Six leads of 4 to 7 mm cross a robot from side to side, through a narrow lane between its battery and its lift linkage, and a seventh joins them halfway. They need a support that keeps them out of both.

Datum: the robot's middle line and the axis of the rear lift shaft; x toward the rear.
- Two posts with M5 threads stand at x = -32, 38 mm to each side. Their tops are the mounting plane.
- The battery's front face is at x = 22 out to 72 mm from the middle, then runs back at 45° to x = 54 at 104 mm. It lifts straight out.
- Bearing blocks reach to 2 mm below the mounting plane, 95 to 115 mm from the middle.
- Lift arms swing from 131 mm outward.

The leads must be tied down at both ends and along the middle. Build rate: 1,000 a year.

With only 2 mm over the bearing blocks, nothing may hang below the mounting plane. A flat strip lying on the posts meets that, so the rail is 2 mm galvanised sheet, laser-cut and left unbent.

Its outline follows the battery. The middle strip is 25 mm wide and ends 3 mm short of the battery's face. Two arms then run back at 45° along the battery's cut corners, again about 3 mm away, so the pack can be lifted past. They end 124 mm from the middle, 7 mm inside the swinging arms.

Two tabs, 16 mm wide, reach forward to the posts. All the load is the leads' own weight, so two screws are enough.

Six 5.5 mm holes take cable ties: four along the middle strip and one near each end, where the leads turn away. They match the screw holes in size. All outline corners are rounded to 3 mm so that no point digs into the leads. The cut edges stay sharp, and leads and ties cross them, so the outline and the holes must be deburred on both faces.

The model, in FreeCAD:

```python
"""Cable rail. Carries the harness across the rear shaft, and holds it between the battery and the lift arms.

x = 0 lies 212 mm ahead of the rear lift shaft's axis, so the posts are at x = 180; z = 0 is the mounting plane.
"""

import FreeCAD as App
import Part
from FreeCAD import Vector

SHEET_T = 2
RAIL_BOLT = (180, 38)
RAIL_HALF = ((206, 30), (172, 30), (172, 46), (206, 46), (206, 80), (250, 124), (272, 124), (272, 114), (231, 73))
RAIL_TIES = ((211, 16), (211, 70), (251, 118))
PASS = {3: 3.4, 4: 4.5, 5: 5.5, 6: 6.6, 8: 9, 10: 11, 12: 12.5}
SIDES = (-1, 1)
RAIL_BOLTS = [(RAIL_BOLT[0], s * RAIL_BOLT[1]) for s in SIDES]


def outline(points):
    corners = [Vector(x, y, 0) for x, y in points]
    return Part.Face(Part.makePolygon(corners + corners[:1]))


rail = outline([*RAIL_HALF, *((x, -y) for x, y in RAIL_HALF[::-1])]).extrude(Vector(0, 0, SHEET_T))
rail = rail.makeFillet(3, [e for e in rail.Edges if e.BoundBox.ZLength > SHEET_T / 2])

holes = [
    Part.makeCylinder(PASS[5] / 2, SHEET_T + 2, Vector(x, y, -1))
    for x, y in [*RAIL_BOLTS, *((x, s * y) for x, y in RAIL_TIES for s in SIDES)]
]
rail = rail.cut(holes)

result = rail
Part.show(result)
```
